A welded machine stand needs four identical long members, two low and two high, 400 a year. Datum: the member's middle, x along it.

- End panels close the stand at x = ±958.
- Posts, 50 mm square, are welded on at x = ±933 and ±263. Cross members of the same width meet the inner side there, and on the low members also at ±477 and ±713.
- On the high members, threaded pads are welded to the top. The tips of M8 screws come 1.5 mm through them at x = ±933 and ±326, 5 mm from the centreline toward the stand's inside.
- Worst load: 1.3 kN at each of x = 477 and 713 on a low member, between its posts.
- Any closed hollow must breathe during welding.
- Indoor use; the outside is in view.

The joints are all square and the neighbours 50 mm wide, so I use 50 × 50 × 3 square tube in S235, sawn to 1,916 mm. Flush faces make simple weld seams, and the stand is powder coated as one piece.

The two loads act about 217 mm from the posts, so the bending moment is 1,300 × 0.217 = 282 N m. With a section modulus of about 7,900 mm³ this gives 36 MPa, far below the yield of 235.

Four 9 mm holes go through the top wall only, at ±933 and ±326, 5 mm off the centreline. In the high tubes they clear the screw tips. In all four they let the welding gas out, so low and high tubes stay the same part and there is one drilling set-up.

CAD program (FreeCAD, mm):

```python
"""Long tube."""

import FreeCAD as App
import Part
from FreeCAD import Vector

LENGTH = 1920
WIDTH = 380
TUBE, TUBE_R = 50, 5
TUBE_WALL = 3
PANEL_T = 2
SIDE_Y = (WIDTH - TUBE) / 2
END_POST_X = PANEL_T + TUBE / 2
DECK_SCREW_Y, MID_DECK_SCREW_X = 160, 634
DECK_SCREW_X = (END_POST_X, MID_DECK_SCREW_X, LENGTH - MID_DECK_SCREW_X, LENGTH - END_POST_X)
METRIC = {2.5: (0.45, 2.9, 4.5, 2), 3: (0.5, 3.4, 5.5, 2.5), 4: (0.7, 4.5, 7, 3), 5: (0.8, 5.5, 8.5, 4), 6: (1, 6.6, 10, 5), 8: (1.25, 9, 13, 6)}

LONG_TUBE_L = LENGTH - 2 * PANEL_T


def rounded_bar(length, size, radius):
    bar = Part.makeBox(length, size, size, Vector(-length / 2, -size / 2, -size / 2))
    long_edges = [e for e in bar.Edges if abs(e.tangentAt(e.FirstParameter).x) > 0.9]
    return bar.makeFillet(radius, long_edges)


def square_tube(length):
    outside = rounded_bar(length, TUBE, TUBE_R)
    inside = rounded_bar(length, TUBE - 2 * TUBE_WALL, TUBE_R - TUBE_WALL)
    return outside.cut(inside)


tube = square_tube(LONG_TUBE_L)

# for the tips of the M8 screws in the pads and the welding gas
holes = [
    Part.makeCylinder(METRIC[8][1] / 2, TUBE_WALL, Vector(x - LENGTH / 2, SIDE_Y - DECK_SCREW_Y, TUBE / 2 - TUBE_WALL))
    for x in DECK_SCREW_X
]
result = tube.cut(holes)
Part.show(result)
```
